Design the cam that holds a cabinet door shut. A handle or a lock turns it 90 degrees; each cabinet has two, so we need 6,000 a year.

The shaft ends in a 6.8 mm square, 1.8 mm high, with an M4 screw and a washer on top. The cam's outer face lies in the plane of the back of the post's wall. It gets there through a window in that wall, 20 mm wide and centred on the shaft. When the door opens, the cam stands lengthwise in the window, with 11 mm free behind the shaft. When it shuts, the cam swings behind the window's edge, 10 mm from the axis. The post's side wall leaves 32 mm of reach.

On the way it must draw the door in by 0.8 mm against rubber buffers. A locked door has to stand a 200 N pull. Indoor air, bare metal contact with the post wanted.

Pulling the door 0.8 mm onto its buffers needs a ramp, and holding it needs a flat. One stamped strip gives both: 14 mm wide, 2 mm thick, bent once.

The flat runs to 14 mm from the axis, past the window's edge at 10 mm, and bears on the wall when shut. Beyond it the tip bends 12 degrees away from the wall for 12 mm. It rises about 2.5 mm, so it slips behind the edge with room to spare and then draws the door in. Overall reach is under 26 mm. The other end stops 7 mm behind the shaft. Rounded corners of 4.5 mm ease it through the window.

The 7.1 mm square hole leaves the weakest section. With 200 N at the window's edge it sees 200 x 6.45 = 1,290 N mm on (14 - 7.1) x 2² / 6 = 4.6 mm³, or 280 MPa. Mild steel would yield, so it is S355. Zinc plating keeps the contact conductive.

The part in FreeCAD (millimetres):

```python
"""Door cam."""

from math import cos, radians, sin, tan

import FreeCAD as App
import Part
from FreeCAD import Vector

CAM_T, CAM_W, CAM_R, CAM_HOLE, CAM_HOLE_R = 2, 14, 4.5, 7.1, 0.3
CAM_FLAT = 14
CAM_TIP = 12
CAM_RAMP = 12

c, s = cos(radians(CAM_RAMP)), sin(radians(CAM_RAMP))
bend_r = 2.5 * CAM_T
bend = bend_r * tan(radians(CAM_RAMP / 2))  # from the corner to the ends of the bend


def point(x, z):
    return Vector(x, -CAM_W / 2, z)


def bend_middle(r):
    a = radians(CAM_RAMP / 2)
    return point(CAM_FLAT - bend + r * sin(a), bend_r - r * cos(a))


p1 = point(-CAM_W / 2, 0)
p2 = point(CAM_FLAT - bend, 0)
p3 = point(CAM_FLAT + bend * c, bend * s)
p4 = point(CAM_FLAT + CAM_TIP * c, CAM_TIP * s)
p5 = point(CAM_FLAT + CAM_TIP * c - CAM_T * s, CAM_TIP * s + CAM_T * c)
p6 = point(CAM_FLAT + bend * c - CAM_T * s, bend * s + CAM_T * c)
p7 = point(CAM_FLAT - bend, CAM_T)
p8 = point(-CAM_W / 2, CAM_T)

profile = Part.Wire([
    Part.LineSegment(p1, p2).toShape(),
    Part.Arc(p2, bend_middle(bend_r), p3).toShape(),
    Part.LineSegment(p3, p4).toShape(),
    Part.LineSegment(p4, p5).toShape(),
    Part.LineSegment(p5, p6).toShape(),
    Part.Arc(p6, bend_middle(bend_r - CAM_T), p7).toShape(),
    Part.LineSegment(p7, p8).toShape(),
    Part.LineSegment(p8, p1).toShape(),
])
cam = Part.Face(profile).extrude(Vector(0, CAM_W, 0))

# round the corners of both ends
corners = [
    e for e in cam.Edges
    if abs(e.CenterOfMass.y) > 1
    and (e.CenterOfMass.x < p1.x + 0.01 or e.CenterOfMass.x > p5.x)
]
cam = cam.makeFillet(CAM_R, corners)

hole = Part.makeBox(CAM_HOLE, CAM_HOLE, CAM_T, Vector(-CAM_HOLE / 2, -CAM_HOLE / 2, 0))
hole = hole.makeFillet(CAM_HOLE_R, [e for e in hole.Edges if e.BoundBox.ZLength > CAM_T / 2])

result = cam.cut(hole)
Part.show(result)
```
